A subsea manipulator turns on a base plate, and two upright sides on that plate hold its shoulder. Design the side. From the turning axis and the plate's top, the shoulder pin lies 120 mm forward and 196 mm up, and the lifting ram's pin 195 mm forward and 55 mm up. Both pins are 25 mm. The base plate runs from 75 mm behind the axis to 185 mm in front, and the side is welded to it. The ram pushes with up to 40.6 kN, shared by both sides, and its greatest shoulder moment is about 6.5 kN·m. The arm swings between the sides, which stand 126 mm apart. Sea water to 3,000 m; 48 are wanted each year.

With 48 a year and a flat shape, laser-cut 6061-T6 plate beats a casting, which would need a pattern and machining all round. The plate is 20 mm thick. Half the ram's force, 20.3 kN, bears on 25 x 20 mm of hole with 41 MPa.

The foot is 225 mm long, within the base plate, so there is room for a weld at both ends. Half the shoulder moment, 3.25 kN·m, bends that section with 19 MPa, which suits aluminium softened by welding.

The outline wraps both pins and leaves at least 24 mm of metal round the ram's hole. Its free corners have a 35 mm radius. A 70 mm hole between the pins and the rear edge saves 0.2 kg. The pin holes are reamed through both sides after welding, so that heat cannot pull them out of line. Hard anodising and paint follow. A 0.05 mm anodised layer closes a hole by 0.05 mm, so the pin holes are reamed to 25.05 mm, and they are plugged for painting.

CAD program (FreeCAD, mm):

```python
"""Turret cheek. x runs forward from the turning axis, and y up from 170 mm below the base plate's top; z runs through the thickness."""

import math
import FreeCAD as App
import Part
from FreeCAD import Vector


def polar(radius, angle):
    return radius * math.cos(math.radians(angle)), radius * math.sin(math.radians(angle))


SLEW_H = 150
TURRET_T = 20
SHOULDER_AT = (120, 366)  # forward and up: x, y
RAM_REACH = 160
RAM_ANGLE = -62
RAM_AT = tuple(a + b for a, b in zip(SHOULDER_AT, polar(RAM_REACH, RAM_ANGLE)))
PIN_D = 25

TURRET_PIN_HOLES = [Part.makeCylinder(PIN_D / 2, TURRET_T, Vector(x, y, 0)) for x, y in (SHOULDER_AT, RAM_AT)]

(sx, sz), (rx, rz), foot = SHOULDER_AT, RAM_AT, SLEW_H + TURRET_T
outline = [(-50, foot), (rx - 20, foot), (rx + 48, rz - 15), (sx + 55, sz + 50), (sx - 35, sz + 50), (-50, foot + 40)]
side = Part.Face(Part.makePolygon([Vector(x, y, 0) for x, y in outline + outline[:1]]))
cheek = side.extrude(Vector(0, 0, TURRET_T))

corners = [
    e for e in cheek.Edges
    if abs(e.CenterOfMass.z - TURRET_T / 2) < 0.01 and e.CenterOfMass.y > foot + 1
]
cheek = cheek.makeFillet(35, corners)

cheek = cheek.cut(Part.makeCylinder(70 / 2, TURRET_T, Vector(75, 255, 0)))
for hole in TURRET_PIN_HOLES:
    cheek = cheek.cut(hole)

result = cheek
Part.show(result)
```
